Six battery packs hang beneath a robot's chassis plate and slide out to the rear. This part holds them up. Five a year.

Measure from the plate's underside, and from the middle of the pack group; x runs front to back.
- Plate: M4 threads at x = ±88, y = ±109.
- Packs: 1.4 kg each, in two rows of three. The group is 254 mm long, 187 mm wide and 112 mm high. It lies on a loose sheet 2 mm thick and needs 0.5 mm of play above.
- Both ends stay open: plugs at the front, a door at the rear. The loose sheet's ears stop against the rear end, at x = 127.
- Steered wheels swing close by. More than 40 mm below the plate, stay within y = ±100; go no deeper than 120 mm.
- Allow for bumps of three times the weight.

A hat section does everything asked: a floor, two walls and two flanges, open at both ends. It takes one laser-cut blank and four bends. I use 5052 because it bends to a tight radius without cracking.

The sheet is 2 mm thick. Inside, the tray is 188 mm wide and 114.5 mm deep: 112 for the packs, 2 for the sheet under them and 0.5 of play. Its walls reach y = ±96 and its floor 116.5 mm down, which keeps them clear of the wheels.

Its length is 254 mm, the same as the packs, so its rear ends serve as the stop for the loose sheet.

Four M4 screws hold the flanges. The packs weigh 8.4 kg, the tray 0.6 kg and the loose sheet 0.3 kg, so in a bump the screws carry 9.3 × 9.81 × 3 = 274 N between them, about 68 N each. The walls pull 14 mm inside the screws, and the flanges can pry on their edges 9 mm outside them, which makes it 68 × 23 / 9 = 174 N at most. That is still little for an M4. The inner bend radius is 2 mm, small enough to leave the floor flat almost to the walls.

CAD program (build123d, mm):

```python
"""Battery tray."""

import math
from typing import NamedTuple
from build123d import *

CLEAR = {2.5: 2.9, 3: 3.4, 4: 4.5, 5: 5.5, 6: 6.6, 8: 9.0}
SINK = {3: 6.8, 4: 9.0}  # ISO 10642 heads
BATTERY, BATTERY_X, TRAY_T, TRAY_R, TRAY_HALF, TRAY_FLANGE = (112, 62, 127), 165, 2, 2, 94, 118  # BB-2590 packs, lying with their sockets outward
FLIP = Rot(180, 0, 0)


def spots(points, z, down=False):
    return [Pos(x, y, z) * (FLIP if down else Pos()) for x, y in points]


def pairs(xs, ys):
    return [(x, y) for x in xs for y in ys]


class Holes(NamedTuple):
    """Like holes. depth is that of the full diameter; a blind one ends in the drill's point."""
    at: list
    d: float
    depth: float
    blind: bool = False
    tap: float = 0
    thread: float = 0
    sink: float = 0
    ream: bool = False


def clear(at, size, depth, sunk=False):
    return Holes(at, CLEAR[size], depth, sink=SINK[size] if sunk else 0)


def corners(points):
    """A turned outline of (diameter, z) or (diameter, z, chamfer), with its chamfers worked out."""
    out = []
    for k, (d, z, *size) in enumerate(points):
        if not size:
            out.append((d, z))
            continue
        for d2, z2, *_ in (points[k - 1], points[(k + 1) % len(points)]):
            part = size[0] / math.hypot((d2 - d) / 2, z2 - z)
            out.append((d + (d2 - d) * part, z + (z2 - z) * part))
    return out


def half_section(points):
    with BuildSketch(Plane.XZ) as sketch:
        Polygon(*[(d / 2, z) for d, z in corners(points)], align=None)
    return sketch.sketch


def drill(*groups):
    """Cuts groups of holes in the part that is being built."""
    for h in groups:
        r, mouth = h.d, h.tap or h.d
        top = [(h.sink, 0.3), (h.sink, 0), (mouth, (mouth - h.sink) / 2)] if h.sink else [(mouth, 0.3)]
        if h.blind:
            step = [(mouth, -h.thread), (r, -h.thread)] if h.tap else []
            foot = [*step, (r, -h.depth), (0, -h.depth - 0.3 * r)]
        else:
            foot = [(mouth, -h.depth - 0.3), (0, -h.depth - 0.3)]
        with BuildPart() as hole:
            revolve(half_section([(0, 0.3), *top, *foot]), Axis.Z)
        with Locations(*h.at):
            add(hole.part, rotation=(0, 0, 40), mode=Mode.SUBTRACT)


BATTERY_TRAY_SCREWS = pairs((BATTERY_X - 88, BATTERY_X + 88), (9 - TRAY_FLANGE, TRAY_FLANGE - 9))


def make_tray(length, depth, screws_at, more=()):
    """A hat section along X, drawn upside down: its flanges lie on z = 0, the plate's underside, and the inside of its crown, the tray's floor, is depth above them."""
    inner, outer = TRAY_HALF, TRAY_HALF + TRAY_T
    half = [(inner, depth), (inner, 0), (TRAY_FLANGE, 0), (TRAY_FLANGE, TRAY_T), (outer, TRAY_T), (outer, depth + TRAY_T)]
    with BuildPart() as tray:
        with BuildSketch(Plane.YZ) as hat:
            Polygon(*half, *[(-y, z) for y, z in half[::-1]], align=None)
            for (y, z), r in ((half[0], TRAY_R), (half[4], TRAY_R), (half[1], TRAY_R + TRAY_T), (half[5], TRAY_R + TRAY_T)):
                fillet([v for v in hat.vertices() if abs(abs(v.X) - y) + abs(v.Y - z) < 0.01], r)
        extrude(amount=length / 2, both=True)
        drill(clear(spots(screws_at, TRAY_T) + spots(more, depth + TRAY_T), 4, TRAY_T))
    return tray.part


BATTERY_TRAY = (2 * BATTERY[2], BATTERY[0] + 0.5 + TRAY_T, [(x - BATTERY_X, y) for x, y in BATTERY_TRAY_SCREWS])

result = make_tray(*BATTERY_TRAY)
```
